A spring can on the outside of a robot's arm swings on a pin that stands out from the arm, and we need 800 of these pins a year. The arm has a boss with a 25 mm seat, 12 mm deep, and an M12 thread below the seat. The can's eye is 25.4 mm thick, has a bronze bush of 25.05 mm bore and is centred 14 mm out from the boss's face.

It pulls sideways with up to 3.4 kN and rocks slowly through part of a turn with every move. The eye must not wander off or be pinched. The pin is exposed to shop air and must come out for service.

The pull acts 14 mm from the boss, so the pin bends with 3,400 × 14 = 48 N m. At 25 mm across with a 13.5 mm hole, its section modulus is about 1,400 mm³ and the stress 34 MPa. Plain C45 turned from bar is ample, and the hole costs little strength.

That hole runs right through for an M12 screw, which clamps the pin against the bottom of its seat. The shank is 24.98 mm across: it slips into the seat and runs in the bush at 3,400 / (25 × 25) = 5.4 MPa.

A head 38 mm across and 6 mm thick keeps the eye on. The shank is 39.7 mm long, which puts the head 1 mm beyond the eye, so tightening the screw can't pinch it. The pin is zinc plated against rust.

The part in build123d (millimetres):

```python
"""Balancer pin. z points out along the pin from the arm's middle plane: the boss's face is at z = 183, and the pin starts at z = 171, on the bottom of its seat."""

import math
from build123d import *

LEAD_IN = 0.5
PRESS = 0.02  # taken off the shank here, so that it slips into its 25 mm seat
PITCH = {3: 0.5, 4: 0.7, 5: 0.8, 6: 1, 8: 1.25, 10: 1.5, 12: 1.75, 16: 2, 20: 2.5}
TAP_DRILL = {3: 2.5, 4: 3.3, 5: 4.2, 6: 5, 8: 6.8, 10: 8.5, 12: 10.2, 16: 14, 20: 17.5}


def tap_drill(holes):
    return TAP_DRILL[holes.d] if holes.pitch == PITCH[holes.d] else holes.d - holes.pitch


def drill_depth(holes):
    """How deep the drill's full diameter goes."""
    if holes.kind == "tap":
        return holes.depth + (2.5 if holes.through else 3) * holes.pitch
    return holes.depth + (1 if holes.through else 1.5 if holes.kind == "ream" else 0)


def bore(*features):
    """Cuts holes into the part that is being built."""
    for holes in features:
        r, deep = holes.d / 2, drill_depth(holes)
        if holes.kind == "tap" and not holes.through:
            wall = [(r, 0), (r, -holes.depth), (tap_drill(holes) / 2, -holes.depth), (tap_drill(holes) / 2, -deep)]
        elif holes.sunk:
            wall = [(holes.sink / 2, 2), (holes.sink / 2, -holes.sunk), (r, -holes.sunk), (r, -deep)]
        elif holes.kind in ("seat", "ream"):
            wall = [(r + LEAD_IN, 0), (r, -LEAD_IN), (r, -deep)]
        elif holes.kind == "edge":
            wall = [(r + deep, 0), (r, -deep)]
        else:
            wall = [(r, 0), (r, -deep)]
        if holes.sink and not holes.sunk:
            wall[:1] = [(holes.sink / 2, 0), (r, r - holes.sink / 2)]
        tool = revolved([(0, wall[0][1]), *wall, (0, -deep)])
        with Locations(*holes.places):
            add(tool, mode=Mode.SUBTRACT)


def revolved(profile):
    """A solid of revolution about z, from (radius, z) corners."""
    with BuildPart() as part:
        with BuildSketch(Plane.XZ):
            Polygon(*profile, align=None)
        revolve(axis=Axis.Z)
    return part.part


def stepped(outside, inside=(), start=0, chamfer=LEAD_IN):
    """The half section of a turned piece, from (diameter, z where it ends) steps, with its outer corners chamfered."""
    def run(steps):
        starts = [start, *(z for _, z in steps)]
        return [p for (d, z), z0 in zip(steps, starts) for p in ((d / 2, z0), (d / 2, z))]
    points = run(outside) + run(inside or [(0, outside[-1][1])])[::-1]
    profile = []
    for a, b, c in zip(points[-1:] + points, points, points[1:] + points[:1]):
        before, after = math.dist(a, b), math.dist(b, c)
        convex = (b[0] - a[0]) * (c[1] - b[1]) > (b[1] - a[1]) * (c[0] - b[0])
        if convex and b[0] > 0 and min(before, after) > 2.2 * chamfer > 0:
            profile += [tuple(q + (p - q) * chamfer / far for p, q in zip(end, b)) for end, far in ((a, before), (c, after))]
        else:
            profile.append(b)
    return profile


def turned(profile, *features):
    with BuildPart() as part:
        with BuildSketch(Plane.XZ):
            Polygon(*profile, align=None)
        revolve(axis=Axis.Z)
        bore(*features)
    return part.part


ANCHOR_D = 25
CAN_BOSS_FACE = 183
CAN_Y = 197
LUG_THICK = 25.4
CAN_PIN_HEAD = CAN_Y + LUG_THICK / 2 + 1
BALANCER_PIN = stepped([(ANCHOR_D - PRESS, CAN_PIN_HEAD), (38, CAN_PIN_HEAD + 6)], [(13.5, CAN_PIN_HEAD + 6)], start=CAN_BOSS_FACE - 12)

result = turned(BALANCER_PIN)
```
